The job is to join a sliding bar in a window lock to a shootbolt extension, which the fitter drops in from the front at whichever tooth suits the sash. The bar's end is 9 mm wide and 2 mm thick, with two 3.2 mm holes 9 mm apart, the outer one 4.75 mm from the end; the extension is 8 mm wide and 4 mm thick, with 0.5 mm teeth at 1.5 mm pitch along both edges. Measured from the bar's back face, there is 8.9 mm of room forward and 1.6 mm backward in a groove 12 mm wide, the push is up to 952 N in damp, salty air, and 600,000 couplings are needed a year.

Fine serrations at this volume point to zinc die casting, passivated against the damp. The jaw opens forward and the studs point backward, both along the die's pull, so the tool needs no slide.

The block is 18.5 mm long, 11.5 mm wide and 8.7 mm deep, which leaves 0.25 mm a side in the groove. The jaw is 8.4 mm wide and 4.4 mm deep. Its teeth are 0.6 mm high at 1.5 mm pitch, so the extension can be set in 1.5 mm steps.

The bar lies in a channel 2 mm deep at the back. The two studs are cast 3 mm thick, and riveting swells them to fill the holes. Their shear under 952 N is 952 / (2 × 8.04) = 59 MPa. The heads are 0.8 mm high, within the room behind.

The model, in CadQuery:

```python
"""Coupling."""

import cadquery as cq

DRAFT = 1
ROOM = 0.2
BAR_T = 2  # thickness of the bar, and so the depth of its channel
END_W = 9
COUPLING_L, COUPLING_W, COUPLING_H, COUPLING_CORNER = 18.5, 11.5, 8.7, 0.5
JAW_W, JAW_H, SERRATION, SERRATION_H, SERRATION_LAND = 8.4, 4.4, 1.5, 0.6, 0.15
STUD_X, STUD_D, STUD_HOLE, STUD_HEAD, STUD_HEAD_H = 4.5, 3, 3.2, 4.6, 0.8  # riveting swells each stud in its hole
SIDES = (-1, 1)


def pair(x, y):
    """The same place on both sides of the middle."""
    return [(side * x, y) for side in SIDES]


def coupling_outside():
    """A block below z = 0 with the serrated jaw that takes the shootbolt extension."""
    flank, count = (SERRATION - 2 * SERRATION_LAND) / 2, int(COUPLING_L / SERRATION) + 2
    tooth = [(0, 0), (SERRATION_LAND, 0), (SERRATION_LAND + flank, SERRATION_H), (SERRATION - flank, SERRATION_H)]
    wall = [((k - count / 2) * SERRATION + u, v - JAW_W / 2) for k in range(count) for u, v in tooth]
    outline = cq.Sketch().rect(COUPLING_L, COUPLING_W).vertices().fillet(COUPLING_CORNER)
    block = cq.Workplane("XY").placeSketch(outline).extrude(-COUPLING_H, taper=DRAFT)
    jaw = (
        cq.Workplane("XY", origin=(0, 0, -COUPLING_H))
        .polyline(wall + [(x, -y) for x, y in reversed(wall)])
        .close()
        .extrude(JAW_H, taper=DRAFT)
    )
    return block.cut(jaw)


staked = True

bar_seat = cq.Workplane("XY", origin=(0, 0, -BAR_T))
studs = bar_seat.pushPoints(pair(STUD_X, 0))
if staked:
    heads = cq.Workplane("XY").pushPoints(pair(STUD_X, 0)).circle(STUD_HEAD / 2).extrude(STUD_HEAD_H)
    studs = studs.circle(STUD_HOLE / 2).extrude(BAR_T).union(heads)
else:
    studs = studs.circle(STUD_D / 2).extrude((BAR_T * STUD_HOLE**2 + STUD_HEAD_H * STUD_HEAD**2) / STUD_D**2)

coupling = (
    coupling_outside()
    .cut(bar_seat.box(COUPLING_L, END_W + 2 * ROOM, BAR_T, centered=(True, True, False)))
    .union(studs)
)

result = coupling
```
